Staff push a robot by a hoop handle at its back. At each end the handle needs a foot that takes its load to the frame, past a plastic panel that must carry none of it.

Distances are from the robot's axis along the foot's centre line; heights are from the handle bar's mid-height. The frame is an aluminium ring 8 mm thick: rim at 213.9, top at +4, with M5 threads at 197, 18 mm each side of the centre line. The panel's outside is at 217; its opening for the foot is 61 wide and 28 high, with 4 mm corners. The handle is a flat bar 25 high and 10 thick, fixed by two M6 screws 30 apart.

Design for 120 N pressed down on the back of the hoop. That puts about 13 N m on each foot, about its centre line. Hands, cleaning cloths and peroxide reach it. 600 a year.

The foot is a block with a step. Its body touches the ring's rim, which sets how far out it stands, and a tab lies on the ring's top, where two screws clamp it. At 600 a year it is milled from aluminium flat bar, then tumbled and anodised for hands and cleaners.

The body is 25 mm high like the bar and 58 mm long, so it stands 1.5 mm clear of the opening's sides and about 0.5 mm clear of its rounded corners. It ends at 231, which stands the bar 14 mm off the panel. The two M6 threads run through 17 mm of metal, so they need no inserts.

The tab is 8.5 mm thick and reaches in to 186, over both M5 threads, with 5.5 mm holes. Those screws stand 36 mm apart, so 13 N m pulls one with about 13/0.036 = 360 N, little for an M5.

CAD program (CadQuery, mm):

```python
"""Handle foot. Bears on the upper ring's rim, and its tab on the ring's top; no load goes through the panel."""

import cadquery as cq

CLEAR = {3: 3.4, 4: 4.5, 5: 5.5, 6: 6.6, 8: 9}  # ISO 273 medium
BOND = 0.1
WALL = 3  # of every formed cover
TORSO_R = 217
HANDLE_Z = 1112
HANDLE_BAR = (10, 25)
HANDLE_FOOT = (58, 14)
HANDLE_SCREW_GAP = 30
FOOT_TAB_R = 186
FOOT_SCREWS = [(-18, -197), (18, -197)]
RING_R = TORSO_R - WALL - BOND
RING_T = 8
UPPER_RING_Z = HANDLE_Z - 4
UPPER_TOP = UPPER_RING_Z + RING_T

(length, height), half, step = HANDLE_FOOT, HANDLE_BAR[1] / 2, UPPER_TOP - HANDLE_Z
face = TORSO_R + height
foot = (
    cq.Workplane("YZ")
    .polyline([(-face, -half), (-RING_R, -half), (-RING_R, step), (-FOOT_TAB_R, step), (-FOOT_TAB_R, half), (-face, half)])
    .close()
    .extrude(length / 2, both=True)
    .faces(">Z")
    .workplane(origin=(0, 0, 0))
    .pushPoints(FOOT_SCREWS)
    .hole(CLEAR[5])
    .faces("<Y")
    .workplane(origin=(0, 0, 0))
    .rarray(HANDLE_SCREW_GAP, 1, 2, 1)
    .hole(6)
)

result = foot
```
